An upright electronics box, made from an open-ended profile, needs closing at top and bottom. One design should serve both ends; 1,000 a year. Datum: the box's end plane, its middle plane, and y = 0 at its front face.

- Inside the box is 114 mm wide. The front wall ends at y = 5 mm. At the lower end a foot plate lies against the box's end, also up to y = 5 mm. A rear lip, with an 84 mm opening, fills y = 176 to 181 mm, where a rear panel begins.
- Guide ribs run along the side walls and leave slots 3.6 mm wide against them.
- M3 countersunk screws come through the side walls at y = 33, 100.5 and 168 mm, 6.5 mm from the end.
- Two mounting plates stand in the slots, with their lower edges 11.5 mm from the lower end. They rest on the lower lid; the heavier weighs about 2.4 kg with its load. At the top they end 12 mm from the box's end.
- Dusty workshops; people handle the outside.

Sheet with two folded flanges does three jobs at once: it closes the end, takes the side screws and carries the mounting plates. I use 1.5 mm 5052-H32, laser cut and bent; this alloy folds well, and no tool has to be paid for.

The lid is 113.9 mm wide over its flanges, so they slip into the slots along the 114 mm walls. They are 11.5 mm deep, which is where the mounting plates must stand. At the top the same flange leaves those plates 0.5 mm of play.

Each flange has three holes for M3 clinch nuts, because 1.5 mm of sheet holds too few threads. A nut's 6.3 mm body sits 6.5 mm from the end, clear of both the bend and the flange's edge.

Between the flanges a 106 mm wide tongue runs on over the rear lip to y = 181 mm, flush with the panel's seat. The hole pattern is symmetrical, so the lid fits either end.

The sheet begins at y = 5.5 mm, to clear the foot plate at the lower end. At the top this leaves a 0.5 mm slit along the front wall, and the same gap beside the tongue at both rear corners, where dust would fall in. I close these gaps with a 2 mm bead of neutral-cure silicone once the upper lid is screwed down. Whoever takes that lid off cuts the bead, and lays a new one afterwards.

The lid's cut edges stand 1.5 mm proud of the box, where hands reach them, and sharp ones would cut. So the tongue's two corners are rounded to 2 mm, and the cut edges all round the sheet are broken by 0.3 mm with an edge tool, while the blank is still flat. The six nut holes stay as cut: a clinch nut is held by the metal at the hole's rim.

The model, in build123d:

```python
"""Box lid."""

from build123d import *

CLINCH_HOLE = {3: 4.2, 4: 5.4, 5: 6.4}
BOX_L = 181
BOX_INSIDE = 114
BOX_FRONT = 5
LIP_T = 5
NOTCHES = (33, 100.5, 168)
LID_SCREW = 6.5
LID_T, LID_BEND, LID_FLANGE, LID_PLAY, LID_TAB = 1.5, 1.5, 11.5, 0.5, 106
LID_TAB_R = 2  # hands reach the tongue's corners
PLATE_W = BOX_L - BOX_FRONT - LIP_T - 2 * LID_PLAY
DOWN = (Align.CENTER, Align.CENTER, Align.MAX)


def facing(points, direction):
    return [Location(Plane(point, z_dir=direction)) for point in points]


def drilled(places, d, depth):
    with Locations(*places):
        Cylinder(d / 2, depth, align=DOWN, mode=Mode.SUBTRACT)


def folded(line, thickness, bend):
    """The section of a bent sheet from its middle line."""
    with BuildSketch(Plane.XZ) as section:
        with BuildLine():
            FilletPolyline(*line, radius=bend + thickness / 2)
        trace(line_width=thickness)
    return section.sketch


LID_X = (BOX_INSIDE - LID_T - 0.1) / 2
LID_LINE = [(-LID_X, -LID_FLANGE), (-LID_X, LID_T / 2), (LID_X, LID_T / 2), (LID_X, -LID_FLANGE)]
LID_FROM = BOX_FRONT + LID_PLAY


def lid_holes(side, x):
    """Places on one flange of a lid, looking outward."""
    return facing([(side * x, y, -LID_SCREW) for y in NOTCHES], (side, 0, 0))


# Deburring breaks the cut edges all round by 0.3, which isn't drawn; the nut holes stay as cut
with BuildPart() as lid:
    extrude(Pos(0, LID_FROM) * folded(LID_LINE, LID_T, LID_BEND), PLATE_W, dir=(0, 1, 0))
    with Locations((0, LID_FROM, 0)):
        Box(LID_TAB, BOX_L - LID_FROM, LID_T, align=(Align.CENTER, Align.MIN, Align.MIN))
    fillet(lid.edges().filter_by(Axis.Z).group_by(Axis.Y)[-1], LID_TAB_R)
    drilled(lid_holes(1, LID_X + LID_T) + lid_holes(-1, LID_X + LID_T), CLINCH_HOLE[3], 2 * LID_T)

result = lid.part
```
